A counterbalance's rod pulls on a forked lever cast onto a robot's link arm. The pin through fork and rod eye is wanted. Depths are measured inward from the floor of a shallow recess in the outer cheek.

- Outer cheek: 60 mm H7 hole, from 0 to 30.5 mm.
- Inner cheek: 50 mm hole, from 109.5 to 170.5 mm.
- Rod eye's bearing: 50 mm bore; its inner ring lies from 48.5 to 88.5 mm. A loose ring fills the space from there to the inner cheek.
- A cap in the recess is screwed to the lever. It must push the pin inward, so that bearing and loose ring are clamped against the inner cheek. It has two holes for M10, 32 mm apart, over the pin.
- Load at the bearing's middle: about 60 kN in fast strokes, 74 kN at most.
- The pin must come out for service, from outside only.

Everything enters from outside, so the pin steps down once: 59.98 mm through the outer cheek, then 49.98 mm through bearing and inner cheek. The step lies at 48.5 mm, right on the inner ring. Pushing the pin inward clamps ring and loose ring against the inner cheek.

For that, the pin has to stand proud. It is 171 mm long and ends 0.5 mm above the recess's floor, so the cap bears on the pin before it reaches the lever.

Supported at the middle of each cheek, the pin sees 74 kN x 30.5 mm = 2.3 kN m at the bearing, or about 184 MPa in 50 mm. 42CrMo4 as sold, at about 30 HRC, is turned and needs no further hardening. Both seats are ground to h6, a sliding fit that lets the pin out again.

Two M10 threads in the outer end, 22 mm deep, hold the pin to its cap, and take a puller once the cap is off.

The part in build123d (millimetres):

```python
"""Lever pin. z = 0 is its outer end, 0.5 mm above the recess's floor, and +z points outward."""

import math
from typing import NamedTuple
from build123d import *

LEAD_IN = 0.8
PITCH = {3: 0.5, 4: 0.7, 5: 0.8, 6: 1, 8: 1.25, 10: 1.5, 12: 1.75, 16: 2, 20: 2.5, 24: 3}
LEVER_Y = (216, 395)
BALANCER_Y = 318
OVAL_T = 8
OVAL_SCREWS = (16, 47)
PIN_D = 50
PIN_COLLAR = 60
EYE_BEARING = (80, 40)
UP = (0, 0, 1)
SIDES = (1, -1)


def outline(corners):
    """A face through corners (x, y, radius); a radius that doesn't fit is made as large as it can be."""
    points, spans = [Vector(c[0], c[1]) for c in corners], []
    ways = [(b - a).normalized() for a, b in zip(points, points[1:] + points[:1])]
    halves = [math.radians(ways[k - 1].get_angle(ways[k])) / 2 for k in range(len(points))]
    backs = [c[2] * math.tan(h) for c, h in zip(corners, halves)]
    room = [min(1, (points[k] - points[k - 1]).length / max(backs[k] + backs[k - 1], 1e-9)) for k in range(len(points))]
    for k, p in enumerate(points):
        back = backs[k] * min(room[k], room[(k + 1) % len(points)])
        spans.append((p - ways[k - 1] * back, p + ways[k] * back))
    edges = []
    for k, (a, b) in enumerate(spans):
        if (a - spans[k - 1][1]).length > 1e-6:
            edges.append(Edge.make_line(spans[k - 1][1], a))
        if (b - a).length > 1e-6:
            edges.append(Edge.make_tangent_arc(a, ways[k - 1], b))
    face = Face(Wire(edges))
    return face if face.normal_at().Z > 0 else -face


def panel(x0, x1, y0, y1, radius):
    return outline([(x0, y0, radius), (x1, y0, radius), (x1, y1, radius), (x0, y1, radius)])


def spun(profile, at=(0, 0, 0), way=UP):
    """A solid of revolution from corners (radius, height), along way."""
    face = Plane.XZ * Face(Wire.make_polygon([Vector(*p) for p in profile]))
    return Plane(origin=at, z_dir=way).location * Solid.revolve(face, 360, Axis.Z)


class Holes(NamedTuple):
    at: list  # mouths
    way: tuple
    d: float  # 0 for a spot face alone
    depth: float  # of the full diameter, or of the thread
    kind: str = "drill"  # or tap, ream
    seat: tuple = ()  # spot face or counterbore: diameter, and height above the mouth
    pitch: float = 0
    sink: float = 0  # diameter of a countersink
    deep: float = 0  # depth of the drilled hole, where it isn't the usual one
    point: float = 140  # the drill's angle
    lift: float = 0  # how far a curved or slanted face rises above the mouth

    @property
    def lead(self):
        return self.pitch or PITCH[self.d]

    @property
    def drill(self):
        """Diameter and depth of the drilled hole."""
        if self.kind == "tap":
            return round(self.d - self.lead + 1e-6, 1), self.deep or self.depth + 3 * self.lead
        return (self.d - 0.3, self.deep or self.depth + 1) if self.kind == "ream" else (self.d, self.depth)

    def cutters(self):
        if not self.d:
            return [place * Solid.make_cylinder(self.seat[0] / 2, self.seat[1]) for place in self.places()]
        r, (core, deep) = self.d / 2, self.drill
        profile = [(0, self.seat[1]), (self.seat[0] / 2, self.seat[1]), (self.seat[0] / 2, 0)] if self.seat else [(0, self.lift)]
        profile += [(self.sink / 2, 0), (r, r - self.sink / 2)] if self.sink else [(r, self.lift)]
        profile += [(r, -self.depth), (core / 2, -self.depth)] if core != self.d else []
        profile += [(core / 2, -deep), (0, -deep - core / 2 / math.tan(math.radians(self.point / 2)))]
        tool = spun(profile)
        return [tool.moved(place) for place in self.places()]

    def places(self, lift=0):
        return [Plane(origin=p, z_dir=self.way).offset(lift).location for p in self.at]


def machine(*groups):
    """Takes the cuts out of the piece that is being built."""
    cuts = [cut for group in groups for cut in group.values()]
    for holes in (False, True):
        tools = [tool for cut in cuts if isinstance(cut, Holes) == holes for tool in cut.cutters()]
        if tools:
            add(tools, mode=Mode.SUBTRACT, clean=False)


def stepped(start, *steps, edge=LEAD_IN, hand=1):
    """Corners (radius, height) of steps (diameter, end) from start upward, with every outer edge chamfered; hand is -1 in a bore."""
    corners = []
    for k, (d, end) in enumerate(steps):
        r, sizes = d / 2, [None, *(s[0] for s in steps), None]
        first, last = (other is None or hand * (d - other) > 2 * edge for other in (sizes[k], sizes[k + 2]))
        corners += [(r - hand * edge, start), (r, start + edge)] if first else [(r, start)]
        corners += [(r, end - edge), (r - hand * edge, end)] if last else [(r, end)]
        start = end
    return corners


class Turned(NamedTuple):
    outside: list
    inside: list = ()
    grooves: list = ()  # floor diameter, mouth diameter, from, to

    def section(self):
        axis = [(0, self.outside[0][1]), (0, self.outside[-1][1])]
        face = Face(Wire.make_polygon([Vector(*p) for p in [*self.outside, *(self.inside or axis)[::-1]]]))
        for floor, mouth, z0, z1 in self.grooves:
            face -= panel(*sorted((floor / 2, mouth / 2 + math.copysign(1, mouth - floor))), z0, z1, 0)
        return Plane.XZ * face


OVAL_FLOOR = LEVER_Y[1] - OVAL_T
BEARING_D, BEARING_W = EYE_BEARING
LEVER_PIN_L, LEVER_PIN_STEP = OVAL_FLOOR - LEVER_Y[0], BALANCER_Y + BEARING_W / 2 - OVAL_FLOOR
LEVER_PIN_BLANK = Turned(stepped(-LEVER_PIN_L, (PIN_D - 0.02, LEVER_PIN_STEP), (PIN_COLLAR - 0.02, 0)))
LEVER_PIN_THREADS = {"cap threads": Holes([(s * OVAL_SCREWS[0], 0, 0) for s in SIDES], UP, 10, 22, "tap")}

with BuildPart() as pin:
    revolve(LEVER_PIN_BLANK.section(), Axis.Z)
    machine(LEVER_PIN_THREADS)

result = pin.part
```
